- Cross member of a cart's load tray. It carries an 8 mm polypropylene deck cover between two aluminium side rails.
- The rails' inner faces are 796 mm apart. The cover's underside is level with the top of the rails' ledges.
- Beams of the lift pass 32 mm below the cover and must never be touched.
- The cover is held from below by 3 mm screws with a 10 mm flange, 322 mm either side of the middle. It shifts up to 2 mm on the frame as the temperature changes.
- Load: up to 1 kN spread over the length, when a short pallet stands on few members.
- The whole cart is short of mass allowance.
- 1000 a year.

Height is scarce: what the member doesn't use of the 32 mm is its room to sag. I choose box tube 40 x 25 x 2 mm in 6063-T6, which leaves 7 mm. Under 1 kN spread over 796 mm it sags about 4 mm, even if the ends were free to tilt, at 50 MPa. Aluminium saves mass and welds directly to the rails.

The tube is sawn to 796 mm and drilled. Each screw place has two holes in line. The lower wall has a 10.5 mm hole that lets the screw's flange and the driver through. The upper wall has a 7 mm hole, which gives the 3 mm screw 2 mm of movement every way, while the 10 mm flange still bears on the rim. The cover can then grow without buckling.

The part in FreeCAD (millimetres):

```python
"""Bearer. x runs along the tube and z up, from the tube's centre; the cover's underside is at z = 12.5."""

import FreeCAD as App
import Part
from FreeCAD import Vector

SIDES = (1, -1)  # left, right
CART_W = 884
RAIL_W = 44
RAIL_Y = CART_W / 2 - RAIL_W
GROOVE_PITCH = 32
GROOVE_FIRST = 82
BEARER = (40, 25, 2, 2)  # width, height, wall, corner
DECK_SCREW_Y = GROOVE_FIRST + 7.5 * GROOVE_PITCH  # midway between two grooves in the cover's top, where it is thickest
Z = Vector(0, 0, 1)
DOWN = Vector(0, 0, -1)

COVER_SLACK_HOLE = 7
BEARER_L = 2 * RAIL_Y

w, h, wall, r = BEARER
holes = [*[Part.makeCylinder(10.5 / 2, wall, Vector(x, 0, -h / 2), Z) for x in (-DECK_SCREW_Y, DECK_SCREW_Y)],  # driver holes
         *[Part.makeCylinder(COVER_SLACK_HOLE / 2, wall, Vector(s * DECK_SCREW_Y, 0, h / 2), DOWN) for s in SIDES]]

tube = Part.makeBox(BEARER_L, w, h, Vector(-BEARER_L / 2, -w / 2, -h / 2))
tube = tube.makeFillet(r, [e for e in tube.Edges if e.BoundBox.XLength > BEARER_L / 2])
tube = tube.cut(Part.makeBox(BEARER_L, w - 2 * wall, h - 2 * wall,
                             Vector(-BEARER_L / 2, -w / 2 + wall, -h / 2 + wall)))
tube = tube.cut(holes)

result = tube
Part.show(result)
```
